Index, middle and ring finger of a therapy glove end in knit stalls, made wide enough for thick fingers. On a thin finger the mouth gapes. Your part takes it in, and a therapist sets it with one hand. At its mouth the stall is 19.5 mm wide and 13.5 mm deep outside, with 6.5 mm corners underneath; its outer face is loop pile. Above it lies the finger's 3 mm cloth strip, whose edge can be sewn. The mouth lies 4 to 8 mm past the finger's middle joint, and the last joint is another 20 to 21 mm on. Both joints fold fully, so keep out of their creases. The stall may be pulled off the finger with 8 N. Three go on each glove, 9,000 a year.

Since the stall is loop-faced, a strip of hook tape grips it wherever it is pressed on, with no buckle. One end is sewn into the edge of the cloth strip; the other is drawn round the mouth and pressed down.

The tape is 1 mm thick and 10 mm wide. From the mouth it covers half of the 20 mm to the last joint, so the crease there stays free. It follows the stall as a U, 19.5 mm wide and 13.5 mm deep inside with 6.5 mm corners, which is about 41 mm long. A pull tab without open hooks takes 10 mm of that and leaves about 31 mm of contact. That makes some 310 mm² of hooks, or 0.026 N/mm² at 8 N.

It is a plain rectangle of tape, so the laser cuts it and no tool is needed.

The tape is cut 15 mm longer than the U. If both ends stopped flush under the strip, nothing would be left to go into the seam, and with hooks to the very end, one hand would find nothing to lift. So the sewn end runs on for 5 mm: 3 mm outward under the strip and 2 mm up its edge. On a narrower strip, more of it goes up the edge. The other 10 mm are folded back over the hooks at the free end and stitched down as the pull tab. It is 2 mm thick and lies loose on the stall, so a fingertip gets behind it.

CAD program (build123d, mm):

```python
"""Stall strap."""

import functools
from collections import namedtuple
from build123d import *

Grip = namedtuple("Grip", "width depth back slump loop")
GRIPS = {
    "Thumb": Grip(26, 18, 10, 32, 16),
    "Index": Grip(19.5, 13.5, 21, 0, 20),
    "Middle": Grip(19.5, 13.5, 21, 0, 24),
    "Ring": Grip(19.5, 13.5, 20, 0, 21),
    "Little": Grip(19.5, 11, 16, 0, 15),
}
POCKET_R = 6.5
LOOP_T = 1
STALL_STRAP_W = 10  # narrow enough to lie between the creases of a curled finger
STALL_SEAM = (3, 2)  # the sewn end runs on so far out under the strip, and so far up its edge
STALL_TAB = 10  # the free end is folded back over its hooks, to be lifted with one hand


@functools.cache
def make_stall_strap(width, depth):
    """Hook tape. One end is sewn into the strip's edge; the other, with a pull tab, is drawn round the stall's mouth and pressed on, which takes the stall in to the finger."""
    side, (out, up) = -width / 2, STALL_SEAM
    with BuildPart() as strap:
        with BuildSketch(Plane.YZ):
            RectangleRounded(width + 4 * LOOP_T, 2 * (depth + 2 * LOOP_T), POCKET_R + 2 * LOOP_T)  # the tab is two layers thick
            Rectangle(width, 2 * STALL_TAB, align=(Align.MIN, Align.CENTER), mode=Mode.INTERSECT)
            for grow, mode in ((LOOP_T, Mode.ADD), (0, Mode.SUBTRACT)):
                RectangleRounded(width + 2 * grow, 2 * (depth + grow), POCKET_R + grow, mode=mode)
            split(bisect_by=Plane.XZ)
            Polygon((side, 0), (side - out, 0), (side - out, up), (side - out - LOOP_T, up), (side - out - LOOP_T, -LOOP_T), (side, -LOOP_T), align=None)  # the seam's end
        extrude(amount=STALL_STRAP_W)
    return strap.part


result = [make_stall_strap(*GRIPS[name][:2]) for name in ('Index', 'Middle', 'Ring')][0]
```
